- Raises and lowers an ultrasonic probe's holder in its water chamber, and must hold any height by itself.
- Datum: the chamber's top, z = 0, with z up.
- Holder: M4 x 0.7 thread from its top face, 21.1 mm deep. The face moves from z 2 down to z −13.
- Fixed fork that holds the screw: z 5 to 8, slot 4.2 mm wide, open at one side. The room below it is 6.4 mm wide, and above it a rib stands 3.2 mm from the axis.
- Turned from above with a 2 mm hexagon key, normally at 0.1 N m.
- Worst case: 1 N m against the lower stop, which pushes the screw up with 1,250 N.
- Splash water.
- Yearly need: 200.

The screw turns in place while the holder climbs it, so it needs a thrust face on each side of the fork. It is turned in one piece from 303 and slides into the fork from the open side.

A collar, 6 mm across and 1.5 thick, lies under the fork, and a 6 mm head 2 mm thick above it. They stand 3.1 mm apart on a 3 mm fork, for 0.1 mm of play. The collar fits the 6.4 mm room, and the head clears the rib by 0.2 mm.

The thread is 20 mm long. With the holder 15 mm down, 5 mm still engage. At 0.7 mm a turn an M4 thread locks itself.

At 1,250 N the thread's 8.8 mm² sees 142 MPa, about 190 with torsion, and the collar's root 1250/(π × 4 × 1.5) = 66 MPa in shear. The hexagon socket is 2 mm deep, over a short pilot hole.

The model, in FreeCAD:

```python
"""Jack screw. Head and collar straddle the yoke's fork. A turn moves the probe 0.7, and the thread locks itself.

Z runs up from the screw's tip, which lies 18 below the chamber's top.
"""

import math
import FreeCAD as App
import Part
from FreeCAD import Vector

LEAD_IN = 0.3  # chamfer on mouths, spigots and shaft ends
CHAMBER_TOP = 45
HOLDER_TOP = 47
KEY_AF, KEY_DEPTH, KEY_PILOT_L = 2, 2, 2.4  # the socket takes a 2 mm hexagon key
JACK_THREAD = 4
JACK_L = 20
JACK_HEAD_D = 6
JACK_HEAD_T = 2
JACK_COLLAR_T = 1.5
JACK_RUN_OUT = 1.4
YOKE_T = 8
FORK_Z = HOLDER_TOP - CHAMBER_TOP
JACK_COLLAR_Z, JACK_HEAD_Z = JACK_L + JACK_RUN_OUT, JACK_L + YOKE_T - FORK_Z


def key_socket(part, top):
    pilot = Part.makeCylinder(KEY_AF / 2, KEY_PILOT_L, Vector(0, 0, top), Vector(0, 0, -1))
    return part.cut(pilot).cut(hex_socket(top, KEY_AF, KEY_DEPTH))


def hex_socket(z, across, depth):
    r = across / math.sqrt(3)
    corners = [Vector(r * math.cos(math.radians(60 * k)), r * math.sin(math.radians(60 * k)), z)
               for k in range(6)]
    return Part.Face(Part.makePolygon(corners + corners[:1])).extrude(Vector(0, 0, -depth))


top = JACK_HEAD_Z + JACK_HEAD_T
thread_r, head_r = JACK_THREAD / 2, JACK_HEAD_D / 2
tip = 1.5 * LEAD_IN

# half section, from the tip up to the head
profile = [Vector(x, 0, z) for x, z in [
    (0, 0),
    (thread_r - tip, 0),
    (thread_r, tip),
    (thread_r, JACK_COLLAR_Z),
    (head_r, JACK_COLLAR_Z),
    (head_r, JACK_COLLAR_Z + JACK_COLLAR_T),
    (thread_r, JACK_COLLAR_Z + JACK_COLLAR_T),
    (thread_r, JACK_HEAD_Z),
    (head_r, JACK_HEAD_Z),
    (head_r, top - LEAD_IN),
    (head_r - LEAD_IN, top),
    (0, top),
]]
screw = Part.Face(Part.makePolygon(profile + profile[:1])).revolve(Vector(0, 0, 0), Vector(0, 0, 1), 360)
screw = key_socket(screw, top)

result = screw.removeSplitter()
Part.show(result)
```
